A force sensor at a robot's wrist measures pushes up to 50 N between two metal parts. The gap round it has to be sealed without spoiling the reading.
- Inner part: a groove 52 mm across at its floor and 4.15 mm wide, between shoulders of 53.2 mm.
- Outer part: a smooth 59 mm bore round the groove, on the same axis. It is slid over the seal.
- Dust and splashes come from one side, along the axis.
- The two parts move against each other only by the sensor's own give. The seal may drag with no more than 1 N.
- It must stay in its groove without glue.
- 0 to 50 °C, IP54.
- Quantity: 4,000 a year.

An O-ring squeezed across this gap would drag with far more than 1 N, so the seal only leans on the bore. It is compression-moulded in soft silicone, as a heel with a thin lip.

The heel is 4 mm high and 50.9 mm inside, 2 % under the groove, so its own stretch holds it there. From its inner edge the lip, 0.55 mm thick, slopes out toward the weather, and splashes press it onto the bore. Moulded, it is 59.4 mm across; stretched into the groove it grows, and the bore bends it in by 0.6 to 0.7 mm. That takes up small errors of centring. I expect under 1 N of drag; this is still to be measured. The mould parts behind the lip's end, which keeps flash off the sealing edge.

CAD program (OpenSCAD, mm):

```openscad
// Sensor seal.

$fn = 240;

sensor_collar_groove_r = 26;  // on the inner part, for the seal

// 2 % under its groove; stretched into it, the lip is bent in by 0.6
sensor_seal_heel = 1.4;
sensor_seal_height = 4;
sensor_seal_stretch = 0.55;
sensor_seal_lip = 0.55;
sensor_seal_tip_at = 1.8;
sensor_seal_press = 0.2;

tool_bore_r = 29.5;

// A heel in the inner part's groove, and a thin lip that leans toward the weather and lies on the outer part's bore; drawn free.
// Nothing is squeezed along the sensor's axis: the lip should press with under 1 N all round; its drag is still to be measured.
module sensor_seal_section() {
    bore_r = sensor_collar_groove_r - sensor_seal_stretch;
    root = [bore_r + sensor_seal_heel, sensor_seal_height];
    tip = [tool_bore_r + sensor_seal_press, sensor_seal_tip_at];
    slope = (tip - root) / norm(tip - root);
    under = tip + [slope.y, -slope.x] * sensor_seal_lip;

    polygon([
        [bore_r, 0],
        [root.x, 0],
        [root.x, sensor_seal_height - sensor_seal_lip / slope.x],
        under,
        tip,
        root,
        [bore_r, sensor_seal_height]
    ]);
}

rotate_extrude()
    sensor_seal_section();
```
